The cap closes the filler of a drone's spray tank. It is opened many times a day, with wet gloves. 300 a year.

Heights are from the tank's surface at the neck.
- Neck: external thread 106 × 3 mm, from 5.5 to 17.5 mm. Flat top at 20 mm, between 90 and 101 mm across. A flange at the foot, 108 mm across, ends at 2.5 mm.
- Seal: a foam ring, 107.4 mm outside, 88 mm inside and 3 mm thick. It must stay in the cap when the cap is off, and be squeezed about 30%.
- The pump draws 3.5 L/min, and the same volume of air must enter here. Liquid must not splash out.
- Pesticides and fertiliser; sun.

Polypropylene stands farm chemicals, but plain grades turn brittle in the sun, so the cap needs a UV-stabilised one. A moulded cap can have grips and an even wall. At 300 a year an unscrewing core is not worth its mechanism. The cap is moulded on a plain core, and the lathe then cuts the thread and the seal's groove.

The roof is 3 mm thick, with its seat at 22.1 mm. That leaves 2.1 mm above the neck for the 3 mm ring, a squeeze of 30%. The groove is 107 mm across, wider than the thread, so the ring snaps in behind it and stays.

The skirt is 111 mm across and ends at 4 mm, 1.5 mm above the flange, so the seal closes first. Twenty-four ribs give a wet glove its hold.

Air enters through two 2 mm holes. A third hole, 3 mm, holds a rubber umbrella valve that covers them from inside and shuts against splashes.

The part in FreeCAD (millimetres):

```python
"""Filler cap."""

import math

import FreeCAD as App
import Part
from FreeCAD import Vector

NECK_H = 20
NECK_D = 106
NECK_P = 3
NECK_THREAD = (5.5, 17.5)
FILLER_CAP_D, FILLER_CAP_LOW, FILLER_CAP_WALL, DISH_D, DISH_DEPTH, GRIPS = 111, 4, 3, 74, 1.5, 24
GASKET_BORE = 88
GASKET_T = 3
GASKET_GROOVE = 107
CAP_SEAT, CAP_CORE = NECK_H + 0.7 * GASKET_T, NECK_D - 1.08 * NECK_P
VENT_X = 20
VENT_D = 3
VENT_HOLES = [(0, VENT_D), (-4.8, 2), (4.8, 2)]  # y and diameter: the valve's stem, and two air holes under its skirt
Z = Vector(0, 0, 1)


def half_section(points):
    """The face that is revolved about z, from its (r, z) points."""
    corners = [Vector(r, 0, z) for r, z in points]
    return Part.Face(Part.makePolygon(corners + corners[:1]))


def rims(shape, r_min, r_max):
    """The full circles about z with a radius between the two."""
    return [e for e in shape.Edges if 2 * math.pi * r_min < e.Length < 2 * math.pi * r_max]


def make_tube(d, wall, length):
    return Part.makeCylinder(d / 2, length).cut(Part.makeCylinder(d / 2 - wall, length))


def filler_cap_body():
    r, top, dish = FILLER_CAP_D / 2, CAP_SEAT + FILLER_CAP_WALL, DISH_D / 2
    body = half_section([(0, FILLER_CAP_LOW), (r, FILLER_CAP_LOW), (r - 0.4, top), (dish + 2, top), (dish, top - DISH_DEPTH),
                         (0, top - DISH_DEPTH)]).revolve(Vector(0, 0, 0), Z, 360)
    body = body.makeFillet(3, rims(body, r - 0.5, r - 0.3))
    body = body.makeFillet(1.5, rims(body, dish - 1, dish + 3))
    grip = Part.makeCone(2.1, 1.6, top - FILLER_CAP_LOW - 4, Vector(r - 1.4, 0, FILLER_CAP_LOW))
    grips = [grip.rotated(Vector(0, 0, 0), Z, i * 360 / GRIPS) for i in range(GRIPS)]
    return body.fuse(grips).removeSplitter()


def filler_cap_room():
    dish, core = DISH_D / 2 + 1, CAP_CORE / 2
    room = half_section([(0, FILLER_CAP_LOW), (core, FILLER_CAP_LOW), (core - 0.2, CAP_SEAT), (dish + 2, CAP_SEAT), (dish, CAP_SEAT - DISH_DEPTH),
                         (0, CAP_SEAT - DISH_DEPTH)]).revolve(Vector(0, 0, 0), Z, 360)
    return room.makeFillet(0.8, rims(room, dish - 1, dish + 3))


cap = filler_cap_body().cut(filler_cap_room())
cap = cap.cut(Part.makeCylinder(NECK_D / 2, NECK_THREAD[1]))
groove = make_tube(GASKET_GROOVE, (GASKET_GROOVE - GASKET_BORE) / 2, CAP_SEAT - NECK_THREAD[1])
cap = cap.cut(groove.translated(Vector(0, 0, NECK_THREAD[1])))
for y, d in VENT_HOLES:
    cap = cap.cut(Part.makeCylinder(d / 2, 60, Vector(VENT_X, y, -30)))

result = cap.removeSplitter()
Part.show(result)
```
